The arms of a scissor lift for people turn on four fixed pins, two on the lower deck and two under the platform. Each pin sits in a clevis of one common type. This block raises the clevis to its height.

- Deck side: a milled steel pad (S235), 40 wide and 10 thick, welded to the deck's face. On its centreline are two M8 threads 70 apart, 10 deep, centred under the pin. The pin lies across the pad.
- Clevis side: a base of 100 (along the pin) × 110, 12 thick, with four holes for M8 at 80 × 90. The pin lies 60 from the base's underside and must lie 125 from the deck's face.
- Load: 400 kg of people and tools over one corner and a quarter of platform and scissor (970 kg, estimated): 642 × 9.81 = 6.3 kN, toward the deck. For service the raised lift stands on two chocks, and each of the two lower pins then also pushes its block along the pad with 14 kN.
- The block must not shift sideways on its pad.
- 40 a year; heated workshop.

The pin's height sets the block's top: 125 − 60 = 65 from the deck's face. The block is cut from C45 flat bar, 100 × 120, and milled.

A slot 40.2 wide and 9 deep straddles the pad, so its cheeks take sideways pushes and the screws needn't. The cheeks end 1 mm short of the deck. That way the block bears only on the milled pad and can't rock on the unmachined deck. The load is light there: 6,300 / (40 × 120) = 1.3 N/mm².

A weld bead along the pad's sides, with legs of 4, would hold square cheeks up by 2.9 mm. Their inner edges are therefore chamfered by 5, which clears the bead by 1.5. The upper 4 mm of each cheek still lies against the pad: even 6.3 kN sideways would press it with only 6,300 / (4 × 120) = 13 N/mm².

Leaving the pad's sides unwelded under the block would save the chamfer, but not hold. When the lift stands on its chocks, one screw pulls at the pad with 15,800 N (worked out below), 35 from the pin. Over an unwelded length of 140, taken as a beam fixed at both ends, that bends the pad with 15,800 × 35 × 105² / 140² = 311,000 N·mm. On its 40 × 10² / 6 = 667 mm³ this makes 467 N/mm², and S235 yields at 235. The pad's designer is therefore asked for beads with legs of 3 to 4, which on the lower deck run along both sides under the whole block.

Two M8 screws hold the block to the pad. The clevis covers them, so their heads sit in counterbores 15 wide and 19 deep. This depth leaves 36 under the heads, and a screw 45 long then reaches 9 into the 10 mm pad.

When the lift stands on its chocks, these screws also take the 14 kN along the pad. Friction holds only about 2 × 17 × 0.15 = 5 kN, so the block may slip up to 1 mm before the screws bear in their 9 mm holes. The pin lies 115 above the pad, so the push also tips the block about its end, which is 95 and 25 from the screws. Leaving out the weight, the further screw is pulled with 14,000 × 115 × 95 / (95² + 25²) = 15,800 N, or 432 N/mm² on its 36.6 mm². With 7,000 / 36.6 = 191 N/mm² of shear, that makes √(432² + 3 × 191²) = 544 N/mm². The screws must be of class 12.9, which yields at 1,080, and then they hold. The pad's thread carries 15,800 / (0.875 × π × 8 × 9) = 80 N/mm² in shear, where S235 yields at about 135. Tighten the screws to 25 N·m only, as for class 8.8. That gives the 17 kN above, or 17,000 / (0.875 × π × 8 × 9) = 86 N/mm² in the pad's thread. The usual torque for class 12.9 gives about 30 kN, or 150 N/mm², and would overload it.

Four M8 threads, 18 deep, take the clevis at 80 × 90. They are blind and lie clear of the two counterbores.

The model, in CadQuery:

```python
"""Foot block."""

import cadquery as cq


def grid(us, vs):
    return [(u, v) for u in us for v in vs]


def corners(across, along):
    return grid((-across / 2, across / 2), (-along / 2, along / 2))


PAD_W = 40
PAD_T = 10
BEAD_ROOM = 6  # for the weld beads beside the pad: up from the deck, and out from the slot
PIVOT_H = 125
CLEVIS_H = 60
CLEVIS_W, CLEVIS_L = 100, 110
CLEVIS_HOLES = corners(80, 90)
FOOT_BLOCK_HOLES = grid([0], (-35, 35))

height = PIVOT_H - CLEVIS_H

# straddles its pad and the weld beads beside it
cheek = PAD_W / 2 + 0.1
pad_slot = (
    cq.Workplane("XZ", origin=(0, CLEVIS_L / 2 + 5, 0))
    .polyline([
        (-cheek - BEAD_ROOM, 0), (cheek + BEAD_ROOM, 0), (cheek, BEAD_ROOM),
        (cheek, PAD_T), (-cheek, PAD_T), (-cheek, BEAD_ROOM),
    ])
    .close()
    .extrude(CLEVIS_L + 10)
)

foot = (
    cq.Workplane("XY", origin=(0, 0, 1))
    .box(CLEVIS_W, CLEVIS_L + 10, height - 1, centered=(True, True, False))
    .cut(pad_slot)
    .faces(">Z")
    .workplane(origin=(0, 0, 0))
    .pushPoints(FOOT_BLOCK_HOLES)
    .cboreHole(9, 15, height - (PAD_T + 36))
    .faces(">Z")
    .workplane(origin=(0, 0, 0))
    .pushPoints(CLEVIS_HOLES)
    .hole(8, 18)
)

result = foot
```
